- Three IEC 60320 C13 outlets, earth uppermost, in the front of a vertical rack power strip. Datum: the middle outlet's centre and the front face.
- Outlets at 0 and ±24. Plug shrouds up to 30 x 22; nose 23 x 15.8, at least 18 long, upper corners cut. Blades 2 x 4, 14 apart, earth 4 higher.
- Housing: opening 44, lips 1.5, grooves 2.4 deep behind them.
- Modules meet at ±42.5. Each has a lip 5 long behind the one below, with 2.8 holes at ±14, 2 below the seam, over that one's 2.4 pins.
- Bare 2.5 rails at 0 and ±7, 26 deep. Their contacts, 5.4 wide, must stop 16.3 deep when pulled forward.
- The rear cover's four hooks, 8 wide, catch in the sides 12.5 deep, at heights -26 and 22.
- 50 N pull an outlet; 230 V, 10 A.
- 240,000 a year.

Live contacts sit in this piece, so it is PC V0, injection moulded. The cavity forms the face and grooves, the core the pockets, and two small slides the hooks' seats.

Each groove is 30.6 x 22.6 mm at the mouth. Draft of 0.6 degrees over its 20 mm depth leaves 30.2 x 22.2 mm at the floor, which still takes the largest shroud. The noses are cored from behind, leaving a 1.8 mm front wall. Their slots, 2.4 x 4.6 mm, are chamfered to lead the blades in.

A small rib in each pocket ends 16.3 mm deep. The contact stands on it, so a withdrawn plug can't drag it forward. On the back, two ribs run between the rails and rise 6 mm, past the rails' far side, to lengthen the path through air.

Tongues 1.8 mm thick carry the pull to the housing's lips. Lip, holes and pins lap the seams to both neighbours.

The part in FreeCAD (millimetres):

```python
"""C13 gang."""

import math

import FreeCAD as App
import Part
from FreeCAD import Vector

OPENING = 44
SKIN = 1.5
TRACK = 2.4
CAP_DRAFT = 1
GANG = 85
SEAM, SIDE_PLAY, TRACK_PLAY, END_PLAY = 0.4, 0.4, 0.3, 0.3
FACE, WALL, DRAFT = SKIN + TRACK_PLAY, 1.8, 0.6
ROOT_R = 0.5
TONGUE_X, TONGUE_T, WEB = 27, TRACK - 2 * TRACK_PLAY, 1.8  # tongues in the housing's grooves
LAP = 5  # each module's lip lies behind the face of the one below
KEY_D, KEY_HOLE, KEY_AT, KEY_PITCH = 2.4, 2.8, 2, 28  # two pins of that one stand in the lip
NOSE_L, FLOOR, LEAD_IN, CUP_R = 20, 1.6, 0.6, 0.8
BACK = NOSE_L + FLOOR
C13_NOSE, C13_GROOVE, C13_CUTS = (23, 15.8), (30.6, 22.6), (5, 7)
C13_POLES, C13_EARTH, C13_SLOT, C13_PITCH = 14, 4, (2.4, 4.6), 24
C13_ROWS = (-C13_PITCH, 0, C13_PITCH)
RIB = 1.2
POCKET = 5.8
LEDGE = 3.5
C13_LEDGE_L = 5
BARRIER_L, BARRIER_H = 61, 6  # between the rails on a gang's back
RAIL_PITCH = C13_POLES / 2
CHANNEL_Z = (16.3, 20.3)
HOOK_W = 8
BARB = 0.7
BARB_L = 2.5
CATCH_Z = 12.5
C13_HOOKS = [y - 2 for y in C13_ROWS[::2]]
SEAT_PLAY = 0.15
CATCH_PLAY = 0.25
SEAT = (BARB_L + 2 * CATCH_PLAY, HOOK_W + 1)


def keys(y):
    return [(side * KEY_PITCH / 2, y - KEY_AT) for side in (-1, 1)]


def edges_at(shape, z):
    """The edges that lie at a height."""
    return [e for e in shape.Edges if all(abs(v.Z - z) < 0.001 for v in e.Vertexes)]


def face_plate(length):
    """The face, and behind it two tongues and a lip, shifted down so that each seam is lapped from side to side."""
    half, end = OPENING / 2 - SIDE_PLAY, length / 2
    span = length - END_PLAY
    tongues = Part.makeBox(2 * TONGUE_X, span, TONGUE_T, Vector(-TONGUE_X, -end - LAP, FACE))
    gap = Part.makeBox(2 * (half - WEB), length, TONGUE_T, Vector(WEB - half, WEB - end, FACE))
    holes = [Part.makeCylinder(KEY_HOLE / 2, TONGUE_T, Vector(x, y, FACE)) for x, y in keys(-end)]
    plate = Part.makeBox(2 * half, length, FACE, Vector(-half, -end, 0))
    plate = plate.makeChamfer(SEAM, edges_at(plate, 0))
    plate = plate.fuse(tongues.cut([gap] + holes)).removeSplitter()
    tongue_ends = []
    for edge in plate.Edges:
        first, last = edge.Vertexes[0].Point, edge.Vertexes[-1].Point
        along_x = abs(first.y - last.y) < 0.001 and abs(first.z - last.z) < 0.001
        if along_x and max(abs(first.x), abs(last.x)) > half + WEB:
            tongue_ends.append(edge)
    return plate.makeChamfer(LEAD_IN, tongue_ends)


def keyed_plate(length):
    tip = KEY_D / 2 - narrowing(TONGUE_T, CAP_DRAFT)
    pegs = [
        Part.makeCone(KEY_D / 2, tip, TONGUE_T, Vector(x, y, FACE))
        for x, y in keys(length / 2)
    ]
    return face_plate(length).fuse(pegs)


def c13_side(size, cut):
    """The right side's corners, upwards: each round's middle, its radius, and the angles it runs between."""
    r = 2.5
    x, y = size[0] / 2 - r, size[1] / 2 - r
    step = cut - r * (1 - math.tan(math.radians(22.5)))
    return [(x, -y, r, -90, 0), (x, y - step, r, 0, 45), (x - step, y, r, 45, 90)]


def mirrored(corners):
    """The same corners on the other side of the middle."""
    return [(-x, y, r, 180 - end, 180 - start) for x, y, r, start, end in reversed(corners)]


def outline(corners, grow, z):
    """The wire round the corners at height z, offset outwards; a negative radius makes a hollow round."""
    rounds = []
    for x, y, r, start, end in corners:
        angles = [math.radians(a) for a in (start, (start + end) / 2, end)]
        rounds.append([
            Vector(x + (r + grow) * math.cos(a), y + (r + grow) * math.sin(a), z) for a in angles
        ])
    edges = []
    for points, following in zip(rounds, rounds[1:] + rounds[:1]):
        edges.append(Part.Arc(*points).toShape())
        if points[2].distanceToPoint(following[0]) > 0.00001:
            edges.append(Part.LineSegment(points[2], following[0]).toShape())
    return Part.Wire(edges)


def pins(poles, earth):
    """Line, neutral and earth about an outlet's middle."""
    return [(-poles / 2, -earth / 2), (poles / 2, -earth / 2), (0, earth / 2)]


def narrowing(depth, draft=DRAFT):
    """How far a drafted wall leans in over a depth."""
    return depth * math.tan(math.radians(draft))


def drafted(corners, grow, wide, narrow):
    """A solid that narrows from its outline at height wide to height narrow."""
    lean = narrowing(abs(wide - narrow))
    return Part.makeLoft(
        [outline(corners, grow, wide), outline(corners, grow - lean, narrow)], True, True
    )


def block(at, size, bottom, height, draft=DRAFT):
    """A block about a point, that narrows upwards."""
    wires = []
    for rise in (0, height):
        lean = narrowing(rise, draft)
        x, y = size[0] / 2 - lean, size[1] / 2 - lean
        wires.append(Part.makePolygon([
            Vector(at[0] + i * x, at[1] + j * y, bottom + rise)
            for i, j in ((-1, -1), (1, -1), (1, 1), (-1, 1), (-1, -1))
        ]))
    return Part.makeLoft(wires, True, True)


def ledges(length):
    """A rib in each pocket, whose end takes the plug's pull on the contact."""
    grown = 2 * narrowing(BACK - FACE)
    places = [
        (x, y + toward * (LEDGE + length / 2))
        for (x, y), toward in zip(pins(2 * RAIL_PITCH, C13_EARTH), (1, 1, -1))
    ]
    return [
        block(place, (RIB + grown, length + grown), FACE, CHANNEL_Z[0] - FACE)
        for place in places
    ]


def hook_seats(groove_size, hooks):
    """The seats in the cups' sides."""
    x, z = groove_size[0] / 2 + WALL - BARB - SEAT_PLAY, CATCH_Z - BARB_L / 2
    return [
        Part.makeBox(
            WALL, SEAT[1], SEAT[0],
            Vector(side * (x + WALL / 2) - WALL / 2, y - SEAT[1] / 2, z - SEAT[0] / 2),
        )
        for side in (-1, 1)
        for y in hooks
    ]


nose_side, groove_side = c13_side(C13_NOSE, C13_CUTS[0]), c13_side(C13_GROOVE, C13_CUTS[1])
nose, groove = nose_side + mirrored(nose_side), groove_side + mirrored(groove_side)

inset = (C13_NOSE[0] - C13_POLES - POCKET) / 2
pocket_r = 0.8
pocket_y = C13_NOSE[1] / 2 - inset - pocket_r
middle_x = RAIL_PITCH / 2 - RIB / 2 - pocket_r
outer_x = RAIL_PITCH / 2 + RIB / 2 + pocket_r
middle_side = [(middle_x, -pocket_y, pocket_r, -90, 0), (middle_x, pocket_y, pocket_r, 0, 90)]
outer_pocket = [(x, y, r - inset, start, end) for x, y, r, start, end in nose_side] + [
    (outer_x, pocket_y, pocket_r, 90, 180),
    (outer_x, -pocket_y, pocket_r, 180, 270),
]
pockets = [mirrored(outer_pocket), middle_side + mirrored(middle_side), outer_pocket]

# the cups run together, with a round between them
heel_x, heel_y, heel_r = groove_side[0][:3]
reach = heel_r + WALL + CUP_R
drop = groove_side[1][1] - C13_PITCH - heel_y
turn = 45 - math.degrees(math.acos(1 + drop * math.sin(math.radians(45)) / reach))
cup_side = []
for row in C13_ROWS:
    heel, bend, top = [(x, row + y, r, start, end) for x, y, r, start, end in groove_side]
    if cup_side:
        cup_side.append((
            heel_x + reach * math.cos(math.radians(turn)),
            row + heel_y + reach * math.sin(math.radians(turn)),
            -WALL - CUP_R,
            45,
            turn,
        ))
        heel = (heel[0], heel[1], heel[2], turn, 0)
    cup_side += [heel, bend]
cup_side.append(top)
cups = drafted(cup_side + mirrored(cup_side), WALL, 0, BACK)
gang = keyed_plate(GANG).fuse(cups).removeSplitter()

hollow = drafted(groove, 0, 0, NOSE_L)
plug = drafted(nose, 0, NOSE_L, 0)
trench = hollow.cut(plug)
trench = trench.makeFillet(ROOT_R, edges_at(trench, NOSE_L))
for y in C13_ROWS:
    gang = gang.cut(trench.translated(Vector(0, y, 0)))

rib_ends = ledges(C13_LEDGE_L)
sockets = [drafted(pocket, 0, BACK, FACE).cut(rib_ends) for pocket in pockets]
for y in C13_ROWS:
    gang = gang.cut([socket.translated(Vector(0, y, 0)) for socket in sockets])

slots_at = [(x, row + y) for row in C13_ROWS for x, y in pins(C13_POLES, C13_EARTH)]
slots = [
    Part.makeBox(C13_SLOT[0], C13_SLOT[1], FACE, Vector(x - C13_SLOT[0] / 2, y - C13_SLOT[1] / 2, 0))
    for x, y in slots_at
]
lead_ins = [
    block(at, (C13_SLOT[0] + 2 * LEAD_IN, C13_SLOT[1] + 2 * LEAD_IN), 0, LEAD_IN, 45)
    for at in slots_at
]
gang = gang.cut(slots).cut(lead_ins).cut(hook_seats(C13_GROOVE, C13_HOOKS))

# the pockets' walls rise past the rails
barriers = [
    block((x, 0), (RIB, BARRIER_L), BACK, BARRIER_H) for x in (-RAIL_PITCH / 2, RAIL_PITCH / 2)
]

result = gang.fuse(barriers).removeSplitter()
Part.show(result)
```
